A robot arm is rolled by a 15-tooth pinion, module 1.5, 25 degrees, whose axis is 56.25 mm from a 45 mm hollow shaft; the gear on that shaft passes 115 N m, 150 at peak, through an 8 x 5 x 14 mm key. Counting back from the gear's front face, a 49 mm spacer bears on it at 0, a lock nut 65 mm across and 10 mm thick clamps it at 15 and needs room for its socket, and the pinion's teeth reach to 24, where the hub of another gear passes. In front turns a loose 4 mm stop ring, which the gear must push at radius 34 with up to 4.4 kN; 60 a year.

The centre distance fixes 60 teeth. At peak a tooth carries 150 / 0.045 = 3.3 kN. The nut leaves a hub only 15 mm long, and teeth of that width would see 3,333 / (15 x 1.5) = 148 N/mm² before the form factor. So the rim runs on over the nut to 23 mm, which brings it down to 97.

Under the overhang the bore is 76 mm. That leaves 5.5 mm round the nut for its socket, and 5 mm of steel under the tooth roots.

The blank is turned from 16MnCr5, hobbed, broached for the key and case-hardened; the bore is ground afterwards to 45.05 mm, as hardening moves it.

The stop ring is pushed by a 5 mm hardened dowel pressed into the front face. A 4.4 kN push shears it with 4,400 / 19.6 = 224 MPa. Its hole is blind, so the dowel cannot back away from the ring. The hole is masked from the carbon and reamed to 4.98 mm after hardening, which would otherwise spoil the press fit.

CAD program (FreeCAD, mm):

```python
"""Roll gear. Z points back along the shaft, and the front face lies at Z = -41."""

import math
import FreeCAD as App
import Part
from FreeCAD import Vector

Z = Vector(0, 0, 1)


def polar(radius, angle):
    return Vector(radius * math.cos(math.radians(angle)), radius * math.sin(math.radians(angle)), 0)


ROLL_BEARING = (45, 68, 12)
# module, pressure and backlash of involute teeth; each gear is thinned by the backlash
ROLL_FORM, ROLL_TEETH, ROLL_GEAR_Y = (1.5, 25, 0.04), (15, 60), (-41, -26)
ROLL_RIM_Y, ROLL_RIM_BORE = (ROLL_GEAR_Y[0], -18), 76  # the toothed rim overhangs the lock nut, and leaves room for its socket
STOP_DRIVER_R = 34
STOP_DRIVER_DEPTH = 11.8  # the hole for the stop ring's dowel is blind, so that the dowel cannot back away from the ring
TIGHT = 0.02  # holes that grip a dowel or a bearing's ring are this much under size


def spun(rim):
    """A solid turned about Z from (radius, z) corners."""
    points = [Vector(r, 0, z) for r, z in rim]
    return Part.Face(Part.makePolygon(points + points[:1])).revolve(Vector(), Z, 360)


def reamed(d, depth):
    """A blind reamed hole that enters at the origin and runs along Z."""
    drill_d, drill_depth = round(d - 0.2, 1), depth + 0.8
    return spun([
        (0, 0),
        (d / 2, 0),
        (d / 2, depth),
        (drill_d / 2, depth),
        (drill_d / 2, drill_depth),
        (0, drill_depth + 0.3 * drill_d),
    ])


def outline_of(corners):
    """(diameter, z) corners as (radius, z); a third number chamfers that corner."""
    points, rim = [Vector(c[0] / 2, c[1], 0) for c in corners], []
    for k, (corner, p) in enumerate(zip(corners, points)):
        if len(corner) > 2:
            ends = [p + (q - p).normalize() * corner[2] for q in (points[k - 1], points[(k + 1) % len(points)])]
        else:
            ends = [p]
        rim += [(e.x, e.y) for e in ends]
    return rim


def turned(*corners):
    return spun(outline_of(corners))


def half_tooth(form, teeth, r):
    """Half the angle of an involute tooth at radius r, in degrees."""
    module, pressure, backlash = form
    pitch_r, pressure = module * teeth / 2, math.radians(pressure)
    roll = math.acos(min(pitch_r * math.cos(pressure) / r, 1))
    return math.degrees(math.pi / 2 / teeth - backlash / 2 / pitch_r + math.tan(pressure) - pressure - math.tan(roll) + roll)


def tooth_gap(form, teeth):
    """The room between two involute teeth, on the X axis."""
    module, pressure, _ = form
    pitch_r = module * teeth / 2
    foot = max(pitch_r - module, pitch_r * math.cos(math.radians(pressure)))
    flank = [polar(r, 180 / teeth - half_tooth(form, teeth, r)) for r in (foot, pitch_r, pitch_r + 1.1 * module)]
    other = [Vector(p.x, -p.y, 0) for p in flank]
    nose = Vector(pitch_r + 1.5 * module, 0, 0)
    return Part.Face(Part.Wire([
        Part.Arc(*flank).toShape(),
        Part.makeLine(flank[-1], nose),
        Part.makeLine(nose, other[-1]),
        Part.Arc(other[2], other[1], other[0]).toShape(),
        Part.Arc(other[0], Vector(pitch_r - 1.25 * module, 0, 0), flank[0]).toShape(),
    ]))


def cut_teeth(blank, form, teeth, zs):
    """Teeth about Z, of which one points along X."""
    tool = tooth_gap(form, teeth).extrude(Z * (zs[1] - zs[0]))
    tool.translate(Z * zs[0])
    gear = blank.cut([tool.rotated(Vector(), Z, 360 * k / teeth) for k in range(teeth)])
    # the first gap lies on X, so half a pitch brings a tooth there
    return gear.rotated(Vector(), Z, 180 / teeth)


def tip_d(form, teeth):
    return form[0] * (teeth + 2)


def keyway(width, reach, zs):
    return Part.makeBox(reach, width, zs[1] - zs[0], Vector(0, -width / 2, zs[0]))


ROLL_GEAR_BORE = ROLL_BEARING[0] + 0.05

(front, back), rim, tip, bore = ROLL_GEAR_Y, ROLL_RIM_Y[1], tip_d(ROLL_FORM, ROLL_TEETH[1]), ROLL_GEAR_BORE
part = turned((bore, front, 0.5), (tip, front), (tip, rim), (ROLL_RIM_BORE, rim, 0.5), (ROLL_RIM_BORE, back, 1), (bore, back, 0.5))
part = cut_teeth(part, ROLL_FORM, ROLL_TEETH[1], ROLL_RIM_Y)
part = part.cut(keyway(8, bore / 2 + 2.3, ROLL_GEAR_Y))
part = part.cut(reamed(5 - TIGHT, STOP_DRIVER_DEPTH).translated(Vector(-STOP_DRIVER_R, 0, front)))

result = part
Part.show(result)
```
